- Takes torque from a gearbox pinion out to the wheel that drives a robot's track.
- Positions along it, from the vehicle's centre plane:
  - gearbox wall between the shaft and its twin: up to 0.75 mm
  - round bearings, 3.55 mm bore: 1.8 to 5.4 mm and 19.3 to 22.9 mm
  - plastic pinion: 6.35 to 19.2 mm; its hexagon bore is 2.96 mm from 11.35 mm outward, and wider before that
  - plastic track wheel: 2.96 mm hexagon socket from 40.5 to 47 mm, then a 1.98 mm round hole to 50.4 mm
- A second shaft mirrors it beyond the plane and turns on its own.
- It must not slide out. The only free room for a stop is between 5.4 and 6.35 mm.
- Torque: 90 mN m at most. The track pulls sideways at 43.5 mm with up to 9.6 N.
- 2,000 a year, indoors, handled by pupils.

Both plastic parts have hexagon bores, so I start from drawn 3 mm hexagon bar in 303 stainless. It drives them without keys or pins, and its corners run in the round bearings.

The worst bending is at the outer bearing, 20.6 mm from the track's pull: 9.6 × 20.6 / 2.8 = 71 MPa. The steel bears that, though a hard fall on the wheel can still bend it.

The shaft is 49 mm long and begins 1.2 mm from the centre plane, 0.45 mm clear of the wall that parts it from its twin. The last 3.2 mm is turned to 2 mm and knurled, so that it grips in the wheel's round hole while the hexagon carries the torque.

A 2.3 mm groove, 0.65 mm wide, takes an E-clip between the inner bearing and the pinion. All torque leaves outward from the pinion, so none passes the groove, and the bending moment there is small. Chamfers on the hexagon's ends help it into the parts.

The model, in FreeCAD:

```python
"""Output shaft. An E-clip beside the pinion keeps it from sliding out of its bearings.

Its inner end is z = 0, 1.2 mm (HEX_IN) from the vehicle's centre plane, and +Z points outward. CLIP_AT is measured from that plane.
"""

import math

import FreeCAD as App
import Part
from FreeCAD import Vector

STUB_D = 2
STUB_L = 3.2
LEAD_IN = 0.3
HEX_AF = 3
HEX_IN = 1.2
HEX_L = 49
CLIP_AT = 5.7
GROOVE_D = 2.3
GROOVE_W = 0.65


def section(*points):
    """Half section (radius, height) of a round piece."""
    corners = [Vector(r, 0, z) for r, z in points]
    return Part.Face(Part.makePolygon(corners + corners[:1]))


def hexagon(af):
    """A hexagon with a flat toward +Y."""
    radius = af / 2 / math.cos(math.radians(30))
    angles = [math.radians(60 * i) for i in range(6)]
    corners = [Vector(radius * math.cos(a), radius * math.sin(a), 0) for a in angles]
    return Part.Face(Part.makePolygon(corners + corners[:1]))


HEX_CHAMFER, GROOVE_AT = [(1.3, 0), (1.8, 0.5)], CLIP_AT - HEX_IN
HEX_END = [(STUB_D / 2 - LEAD_IN, 0), (STUB_D / 2, LEAD_IN), (STUB_D / 2, STUB_L), *[(r, STUB_L + z) for r, z in HEX_CHAMFER]]  # from the tip

shaft = hexagon(HEX_AF).extrude(Vector(0, 0, HEX_L))
turned = section((0, 0), *HEX_CHAMFER, *[(r, HEX_L - z) for r, z in HEX_END[::-1]], (0, HEX_L))
shaft = shaft.common(turned.revolve(Vector(0, 0, 0), Vector(0, 0, 1), 360))
groove = section((GROOVE_D / 2, GROOVE_AT), (HEX_AF, GROOVE_AT), (HEX_AF, GROOVE_AT + GROOVE_W), (GROOVE_D / 2, GROOVE_AT + GROOVE_W))
shaft = shaft.cut(groove.revolve(Vector(0, 0, 0), Vector(0, 0, 1), 360))

result = shaft.removeSplitter()
Part.show(result)
```
